The back rest of a walking exoskeleton has five raised pads, and this is the lower layer of the two upper ones, which are the same pad turned half round. The finished pad's outline has its corners at (-64, -28), (64, -86), (64, 86) and (-64, 28) mm, rounded to 19 mm; its 2 mm cloth cover rises straight from the flat vest behind, starts to round over at 36 mm, and leaves 50 mm of height inside for this layer and a narrower one on top. Each pad takes up to 150 N from the back of a pilot who sweats and may sit against it for an hour; four are needed a year.

The layer has to fill the cover's straight flanks and stay firm, so that the pad doesn't lean over under the pilot's back. It is firm foam, cut flat with square edges.

I make it 36 mm thick, as high as the cover's flanks run straight. At 25 mm, half of the 50 mm inside the cover, both layers could come from the same sheet. But the layer above is narrower, so the top 11 mm of the straight flanks would stay empty and the cloth would go slack there. At 36 mm this layer ends just where the cover starts to round over, so its upper edge needs no shaping. That leaves 14 mm for the layer above, and I ask its designer to make it that thick instead of 25 mm; the two then come from different sheets.

The outline is the pad's own, drawn in by 2.2 mm: 2 mm for the cloth and 0.2 mm to slip the cover on. The corners are rounded to 17 mm to follow the cloth's inside.

The load comes through the narrower layer, which is drawn in by 14 mm and covers roughly 8,300 mm², so 150 N presses on this one with about 18 kPa. Firm upholstery foam is squeezed by 40% at less than 10 kPa, and soaks up sweat. The foam must therefore be closed-cell polyethylene of about 45 kg/m³, which takes some 50 kPa to squeeze by a quarter. The upper and lower halves of the shape mirror each other, so one cut piece, turned half round, serves left and right.

The model, in OpenSCAD:

```openscad
// Upper pad base.

$fn = 96;

CLOTH = 2;
LAYER_GAP = 0.2;
PAD_ROUND = 16;
PAD_BASE = 36;  // fills the cover up to where it rounds over
UPPER_PAD = [[-64, -28], [64, -86], [64, 86], [-64, 28]];

module outline(points, radius = 0) {
    offset(r = radius) offset(delta = -radius) polygon(points);
}

// An outline moved inward.
module inset(by) {
    offset(delta = -by) children();
}

linear_extrude(height = PAD_BASE)
    offset(r = PAD_ROUND + 1)
        inset(CLOTH + LAYER_GAP + PAD_ROUND + 1)
            outline(UPPER_PAD);
```
